Two people's hands, or one person's two, lift a welding carriage by a grip on each side of its top housing. One of the grips also carries a clamp for the torch hose.

Datum: the floor of the socket in the housing, z along the socket, x toward the carriage's rear.

- Socket: 14.1 mm bore, 18 mm deep, rising outward 32 degrees above level from the housing's upright side.
- An M5 screw crosses the socket along x at z 8 and must secure the handle.
- A gloved hand needs 30 mm between grip and housing, and 100 mm of straight length along x.
- The hose clamp, 28 mm long with a 14.2 mm bore, sits on the straight length at x 155.
- Under the other grip the plug of the arc-start cable, 23 mm across, stands out of the housing at x 52.
- Load: half of 13.4 kg, doubled for jerks, so 130 N anywhere on the grip.
- Scratches, spatter and sweat.
- Same piece on both sides; 300 a year.

Socket and hose clamp both ask for a 14 mm round bar, so the handle is one bar with one bend and no weld. It is S355, bent and powder coated.

The leg is 67 mm long. 49 mm of it stands outside the socket, which leaves about 35 mm between bar and housing. The grip reaches x 175. After the 25 mm bend there is 116 mm of straight bar before the hose clamp, and the clamp still has 6 mm beyond it. On the other side the arc-start plug leaves only 11 mm under the bar, so the hand goes behind it, where 111 mm of straight bar is left.

The grip's other end is free. With 130 N at its tip the bar sees 130 x 175 / 269 = 85 MPa, far below what S355 yields at. So a second leg, with its socket and screw, isn't needed.

A 5.2 mm cross hole at z 8 takes the M5 screw, which also stops the bar turning in its socket: 130 x 175 x cos 32 / 14 = 1.4 kN a side, about 100 MPa in shear. The ends are chamfered 1 mm. The coat is masked where the bar enters the socket, since 0.1 mm of play would not take it.

CAD program (build123d, mm):

```python
"""Handle."""

from build123d import *

X = Vector(1, 0, 0)
Y = Vector(0, 1, 0)
CUT = Mode.SUBTRACT
EDGE = 1
HANDLE_D = 14
HANDLE_LEG = 67
HANDLE_GRIP = 175
HANDLE_BEND = 25
HANDLE_SCREW = 8
HANDLE_HOLE = 5.2


def facing(point, way, turn=0):
    """A place whose z axis points that way; its x axis is y where z lies along x, and x where z lies along y or z."""
    way = Vector(way).normalized()
    side = Y if abs(way.X) > 0.5 else X
    return Plane(point, side - way * side.dot(way), way).location * Rot(0, 0, turn)


def boss(diameter, points, way, length, mode=Mode.ADD):
    with Locations([facing(p, way) for p in points]):
        Cylinder(diameter / 2, length, align=(Align.CENTER, Align.CENTER, Align.MIN), mode=mode)


def holes(diameter, points, way, depth):
    boss(diameter, points, way, depth, CUT)


with BuildPart() as handle:
    with BuildLine():
        FilletPolyline((0, 0, 0), (0, 0, HANDLE_LEG), (HANDLE_GRIP, 0, HANDLE_LEG), radius=HANDLE_BEND)
    with BuildSketch():
        Circle(HANDLE_D / 2)
    sweep()
    chamfer([face.edge() for face in handle.faces().filter_by(GeomType.PLANE)], EDGE)
    holes(HANDLE_HOLE, [(-HANDLE_D, 0, HANDLE_SCREW)], X, 2 * HANDLE_D)

result = handle.part
```
